This hub carries an undriven robot wheel on two sealed 6204 bearings (47 mm outside, 14 mm wide). Its datum is the face on which the rim sits. The rim has a 60.2 mm centre hole and a 4 mm disc with four 11 mm holes on a 100 mm circle, for M10 screws. The bearings lie from 40 to 26 mm inboard and from 8 mm inboard to 6 mm outboard, their inner rings held apart by an 18 mm spacer. A fixed upright begins 46 mm inboard. A 47 mm snap-in cap closes the outer end, its lip about 8 mm outboard. The wheel brings 1.3 kN in bumps, or 340 N sideways at 200 mm radius. Mud, salt, 400 a year.

Everything but the screw holes is round about one axis, so the hub is turned from C45 bar, drilled and zinc-plated. C45 gives strong threads for wheel screws that are undone often.

The load travels round the outer rings as the wheel turns, so these need a tight fit: both seats are 46.98 mm, and are plugged during plating, because 0.01 mm of zinc on the wall would narrow them by 0.02 mm and take up the bearings' clearance. Between them an 18 mm long shoulder with a 41 mm bore matches the inner spacer, so tightening the axle nut does not squeeze the balls. The 60 mm body leaves 6.5 mm of wall round the bearings.

The flange is 124 mm across and 11 mm thick, which gives M10 a little over its own diameter of thread. A sideways 340 N puts only about 0.5 kN on each screw. Beyond the flange an 11 mm long pilot centres the rim. A groove 48.2 mm across, 7 to 9 mm outboard, holds the cap's lip. The body ends 40 mm inboard, 6 mm clear of the upright.

CAD program (CadQuery, mm):

```python
"""Front hub. z points outboard; the face on which the rim sits, the brief's datum, lies at z = -5."""

import cadquery as cq

TRACK = 610
DISC_X = 300
STUD_CIRCLE = 100
HUB_PILOT = 60

DISC_Z = DISC_X - TRACK / 2
HUB_Z = (-45, 6)
BEARING_Z = (-45, -13)
HUB_SEAT = 46.98 / 2  # 47 N7
CAP_GROOVE = [(HUB_SEAT, 4), (24.1, 4), (24.1, 2), (HUB_SEAT, 2)]
HUB_OUTSIDE = [
    (HUB_PILOT / 2 - 1, HUB_Z[0]),
    (HUB_PILOT / 2, HUB_Z[0] + 1),
    (HUB_PILOT / 2, DISC_Z - 14),
    (HUB_PILOT / 2 + 3, DISC_Z - 11),
    (62, DISC_Z - 11),
    (62, DISC_Z),
    (HUB_PILOT / 2, DISC_Z),
    (HUB_PILOT / 2, HUB_Z[1] - 1),
    (HUB_PILOT / 2 - 1, HUB_Z[1]),
    (24, HUB_Z[1]),
    (HUB_SEAT, HUB_Z[1] - 0.5),
    *CAP_GROOVE,
]  # rim: 4 x M10 on a 100 circle
FRONT_HUB = [
    *HUB_OUTSIDE,
    (HUB_SEAT, BEARING_Z[1]),
    (20.5, BEARING_Z[1]),
    (20.5, BEARING_Z[0] + 14),
    (HUB_SEAT, BEARING_Z[0] + 14),
    (HUB_SEAT, HUB_Z[0] + 0.5),
    (24, HUB_Z[0]),
]

result = (
    cq.Workplane("XZ")
    .polyline(FRONT_HUB)
    .close()
    .revolve(360, (0, 0, 0), (0, 1, 0))
    .copyWorkplane(cq.Workplane("XY", origin=(0, 0, DISC_Z)))
    .polarArray(STUD_CIRCLE / 2, 45, 360, 4)
    .hole(10)
)
```
